Please design the support for a hopper's guard grille, one along each side wall. The grille is a flat piece, 676 mm long and 618 mm wide, in an opening of 684 x 626 mm inside. The walls are upright there, of 4 mm steel sheet.

Datum is the grille's underside and the middle of the opening's length. On each side one M8 bolt comes down through the grille, 50 mm from the middle and 15 mm in from the wall; both bolts are towards the same end. The grille carries 400 N when a bag is dropped on it, so take 200 N a side. Mortar dust and rain get everywhere. We need 600 a year, and I don't want left and right versions on the shelf.

A flat bar welded along the wall is enough for 200 N: mild steel, 30 x 8 mm and 676 mm long, which leaves 4 mm at each end of the opening. The grille's edge stands 4 mm off the wall, so it still rests on 26 mm of the bar.

The 8 mm thickness comes from the bolt. It gives an M8 thread one diameter of length, so no nut has to be held from inside the hopper.

The bolt sits 50 mm off the middle but on the bar's centre line, and both bolts are towards the same end, so one piece serves either wall even with a single hole. I drill and tap a second hole 50 mm the other way, on the same centre line, so that the bar can't be welded in the wrong way round. It is sawn from stock bar, welded in and powder coated with the threads masked.

The part in OpenSCAD (millimetres):

```openscad
// Grille ledge. z = 0 is its underside; the grille's underside, the datum, lies on its top at z = 8.

$fn = 96;

PLATE = 8;
GRILLE_L = 676;
LEDGE_W = 30;
LEDGE_HOLES = [[50, 0], [-50, 0]]; // two holes, so that the ledge fits either way round
HOLE_D = 8; // M8
eps = 0.01;

difference() {
    translate([-GRILLE_L / 2, -LEDGE_W / 2, 0])
        cube([GRILLE_L, LEDGE_W, PLATE]);

    for (p = LEDGE_HOLES)
        translate([p[0], p[1], -eps])
            cylinder(d = HOLE_D, h = PLATE + 2 * eps);
}
```
